Four of these in series make one phase of a small motor that takes 5.7 A steadily and 18 A for 3 s.
- Sixteen turns round one tooth, at most 0.05 ohm cold.
- Datum: x from the motor's axis along the tooth, y sideways, z rearward from the front of the iron, which is 22.5 mm long.
- The lined tooth is 2.85 mm wide. The turns next to it fit between x = 11.5 and 16.075, those further out from x = 11.1, and all pass over rounded saddles 1.55 mm high at both ends.
- The neighbouring coil shares the slot; the border runs at 15° to the tooth from the motor's axis.
- Both ends leave at the rear, upright at (16.45, -1.80) and (16.3, 3.12), in 0.7 mm wide grooves of the insulator's outer wall, which stands from x = 16.2, and then through a board that lies from z = 26.7 to 27.7.
- The tooth is open on all sides while it is wound.
- Winding temperature up to 155 °C. 240,000 a year.

About 1.01 m of wire goes into sixteen turns. At 0.7 mm bare that is 0.0172 x 1.01 / 0.385 = 0.045 ohm; 0.65 mm wire would give 0.052 and miss the limit. The copper wire has class H enamel and measures 0.76 mm over it. It is wound straight onto the open tooth.

Six wires side by side take 4.56 of the 4.575 mm between the stops. The second layer also has six, five in the hollows of the first and one past its end, toward the tip. The third has only four, because the slot narrows toward the tip and a fifth would cross the border by 0.12 mm.

The first layer starts at the yoke, and the last turn crosses back to it. Both ends therefore come out beside the outer wall, step outward and rise 0.3 mm past the board for soldering. Class H enamel does not come off in the solder, so the winder strips both ends before it presses them into their grooves.

The model, in CadQuery:

```python
"""Coil."""

from math import cos, radians, tan
import cadquery as cq

SHEET_T, SHEETS = 0.5, 45
STACK_L = SHEET_T * SHEETS
TOOTH_W = 2.6
YOKE_X = 16.2
LINER_T = 0.125
SADDLE_H = 1.55
REAR_WALL = (17.7, 4.2)
WIRE_D, WIRE_LAY, WIRE_BEND_R = 0.7, 0.76, 0.95  # bare, over its enamel, and round the saddle
LAYER_STEP = WIRE_LAY * cos(radians(30))
TURNS = [
    *[(0, place, place, 0, 0) for place in range(5)], (0, 5, 5, 0, 0.6),
    (1, 5.5, 5.5, 0.7, 1.4), (1, 4.5, 4.5, 0.7, 1.2), *[(1, place + 0.5, place + 0.5, 0.7, 0.75) for place in (3, 2, 1)], (1, 0.5, 0.5, 0.7, 1.3),
    *[(2, place, place + 1, 1.45, 1.85) for place in range(3)], (2, 3, 0, 2.2, None),
]
LEAD_XS, LEAD_STEP_H = (16.45, 16.3), (1.35, 2.3)  # a coil's start and end step out into grooves of the rear wall
RING_H = REAR_WALL[1]
RING_T = 1
LEAD_PROUD = 0.3


def coil_corners():
    """The wire's corners from start to end, each with its radius: forward on the tooth's -y side, back on its +y side."""
    def run(layer, place, way):
        return YOKE_X - LINER_T - (place + 0.5) * WIRE_LAY, way * (TOOTH_W / 2 + LINER_T + WIRE_LAY / 2 + layer * LAYER_STEP)

    def lead(x, start):
        heights = (RING_H + RING_T + LEAD_PROUD, *LEAD_STEP_H[::-1])
        return [(cq.Vector(along, start[1], STACK_L + h), WIRE_BEND_R) for along, h in zip((x, x, start[0]), heights)]

    crown = SADDLE_H + WIRE_LAY / 2
    corners, behind = lead(LEAD_XS[0], run(*TURNS[0][:2], -1)), None
    for layer, out, back, front, rear in TURNS:
        radius = WIRE_BEND_R + layer * LAYER_STEP
        if behind is not None:
            corners.append((cq.Vector(*run(layer, out, -1), STACK_L + crown + behind), radius))
        corners += [(cq.Vector(*run(layer, place, way), -crown - front), radius) for place, way in ((out, -1), (back, 1))]
        if rear is not None:
            corners.append((cq.Vector(*run(layer, back, 1), STACK_L + crown + rear), radius))
        behind = rear
    return corners + lead(LEAD_XS[1], run(layer, back, 1))[::-1]


corners = coil_corners()
spots = [spot for spot, _ in corners]

edges = []
here = spots[0]
for before, (corner, radius), after in zip(spots, corners[1:], spots[2:]):
    inward, onward = (corner - before).normalized(), (after - corner).normalized()
    reach = radius * tan(inward.getAngle(onward) / 2)
    bend = corner - inward * reach
    edges.append(cq.Edge.makeLine(here, bend))
    here = corner + onward * reach
    edges.append(cq.Edge.makeTangentArc(bend, inward, here))
edges.append(cq.Edge.makeLine(here, spots[-1]))
path = cq.Workplane(obj=cq.Wire.assembleEdges(edges))

coil = (
    cq.Workplane("XY", origin=spots[0].toTuple())
    .circle(WIRE_D / 2)
    .sweep(path, transition="transformed")
)

result = coil
```
